A mantel clock has two AA cells and a small drive in pockets under its wooden base. This part closes them. Datum: the base's underside is z = 0, up is positive; x = y = 0 at the clock's centre, y to the rear.
- Cover pockets that reach x ±43 and y -51.5 to 27.5.
- Two thumb screws hold it, with M4 studs and 8 mm shoulders, in threads at (±41.5, -24). Their heads reach 9 mm below the part; the table is at z -15.
- Keep clear of two nut bores, 14 mm wide, at (±56, 0).
- The cells lie along x, from -20 to 25 at least, with axes at y -41.5 and -26.5, z 13.2. They are up to 14.5 mm thick and must not fall out of their open holder, whose walls end at z 6.5.
- The owner removes it about once a year.
- 6,000 a year.

The job is a lid that also keeps the cells in. I mould it in ABS, as one flat plate 2 mm thick with ribs, so nothing has to be fitted to it.

The plate is 96 x 85 mm. That overlaps the pockets by at least 2.5 mm, and its ends at x ±48 stop 1 mm short of the nut bores. With the screw heads it reaches 11 mm below the base, which leaves 4 mm above the table.

Two ribs at x ±14 run across both cells. They stand 5.55 mm high: the thickest cell comes down to 13.2 - 7.25 = 5.95 mm, so it has 0.4 mm of play and can't leave its contacts. The ribs also stay below the holder's walls. They are 1.4 mm thick at the root, thinner than the plate, to limit sink marks on the outside.

The screw holes are 4.5 mm, easy on an M4 stud. The edge has 3° of draft and the ribs 1°.

The model, in CadQuery:

```python
"""Hatch."""

import cadquery as cq

HATCH, HATCH_T, HATCH_SCREWS = (-48, 48, -54, 31, 10), 2, [(-41.5, -24), (41.5, -24)]
HOLDER_AT = (2.5, -34)
CELL_D = 14.3
CELL_Z = 8.8
DRIVE_DEPTH = 22

x0, x1, y0, y1, r = HATCH
panel = (
    cq.Sketch()
    .push([((x0 + x1) / 2, (y0 + y1) / 2)])
    .rect(x1 - x0, y1 - y0)
    .reset()
    .vertices()
    .fillet(r)
)
plate = cq.Workplane("XY").placeSketch(panel).extrude(-HATCH_T, taper=3)

# ribs keep the cells in their holder
ribs = (
    cq.Workplane("XY")
    .pushPoints([(x, HOLDER_AT[1]) for x in (-14, 14)])
    .rect(1.4, 24)
    .extrude(DRIVE_DEPTH - CELL_Z - CELL_D / 2 - 0.5, taper=1)
)

screw_holes = cq.Workplane("XY").pushPoints(HATCH_SCREWS).circle(4.5 / 2).extrude(-HATCH_T)

result = plate.union(ribs).cut(screw_holes)
```
